- Holds the outer bearing of a track's drive wheel and must come off for service.
- Datum: the drive axis and the frame plate's outer face. Positions in mm are (rearward, up).
- The frame plate, 4 mm thick, ends short of the axis. Sound metal for the joint lies inside (-178, -25), (-141, 15), (-91, 27), (-53, -60), (-50, -115) and (-136, -115).
- The bearing's housing has a 59 mm spigot and an 84 mm flange, with two 5.5 mm holes at 35.5 mm radius, up-forward and down-aft at 45 degrees.
- Load: 3.7 kN at the axis, pointing forward and 26 degrees down.
- A road wheel of 70 mm radius turns at (-77, -142); its inner face is 9.5 mm from the frame plate.
- The bearing must return to the same place after refitting. Wet and muddy; 400 a year.

The wheel at the lower edge limits the thickness to less than 9.5 mm. I take 8 mm S355: it leaves 1.5 mm, and gives an M8 screw one diameter of thread, so no nuts are needed outside.

The plate is a flat arm from the frame to a round nose of 46 mm radius about the 59.2 mm bore. Six M8 threads lie in two rows of three. Their centre is 17 degrees below forward, close to the line of the pull, so the arm is mainly pressed and hardly turned.

At the nose, less the M5 threads for the housing, the two sides leave 2 x 11.4 x 8 = 182 mm², or 20 MPa.

Screws in clearance holes cannot find the same place twice. Two 6 mm dowels, 75 mm apart, do that, and their holes are reamed through plate and frame together. Should the screws lose their grip, the pull passes 18 mm beside the dowels' middle, and the worse one sees (3700 / 2 + 3700 x 18 / 75) / 28.3 = 97 MPa in shear.

The outline is laser-cut, then tapped, reamed and powder coated, with the threads, the dowel holes and the bore masked: a coat of 0.08 mm would keep the dowels out.

The part in CadQuery (millimetres):

```python
"""Bearing plate. x runs rearward and y up, with the drive axis at (651, 385); either face may lie on the frame."""

import math
import cadquery as cq


def sin(angle):
    return math.sin(math.radians(angle))


def cos(angle):
    return math.cos(math.radians(angle))


def polar(radius, angle, centre=(0, 0)):
    return centre[0] + radius * cos(angle), centre[1] + radius * sin(angle)


HUB_Z = 385
SPROCKET_X = 651
PLATE_T, PLATE_NOSE_R = 8, 46
PLATE_OUTLINE = [(478, 396), (482, 355), (525, 280), (606, 292), polar(PLATE_NOSE_R, -45, (SPROCKET_X, HUB_Z)), polar(PLATE_NOSE_R, 102, (SPROCKET_X, HUB_Z))]
PLATE_BOLTS = [(501 + 45 * column + 16 * row, 379 + 13 * column - 34 * row) for column in range(2) for row in range(3)]
PLATE_DOWEL, PLATE_DOWELS = (6, 12), [(524, 385), (556, 317)]  # reamed through both plates while a mandrel holds the two housings in line
HOUSING_PLAY = 0.2
DRIVE_HOUSING = (84, 59, 46)
DRIVE_SCREW_R = 35.5
DRIVE_SCREW_ANGLE = 135


def drive_screws():
    return [polar(DRIVE_SCREW_R, DRIVE_SCREW_ANGLE + turn, (SPROCKET_X, HUB_Z)) for turn in (0, 180)]


nose = cq.Workplane("XY").center(SPROCKET_X, HUB_Z).circle(PLATE_NOSE_R).extrude(PLATE_T)

plate = (
    cq.Workplane("XY")
    .polyline(PLATE_OUTLINE)
    .close()
    .extrude(PLATE_T)
    .edges("|Z")
    .sort(lambda edge: edge.Center().x)[:4]
    .fillet(8)
    .union(nose)
)

plate = (
    plate.faces(">Z")
    .workplane(origin=(0, 0, PLATE_T))
    .pushPoints([(SPROCKET_X, HUB_Z)])
    .hole(DRIVE_HOUSING[1] + HOUSING_PLAY)
    .pushPoints(drive_screws())
    .hole(5)
    .pushPoints(PLATE_BOLTS)
    .hole(8)
    .pushPoints(PLATE_DOWELS)
    .hole(PLATE_DOWEL[0])
)

result = plate
```
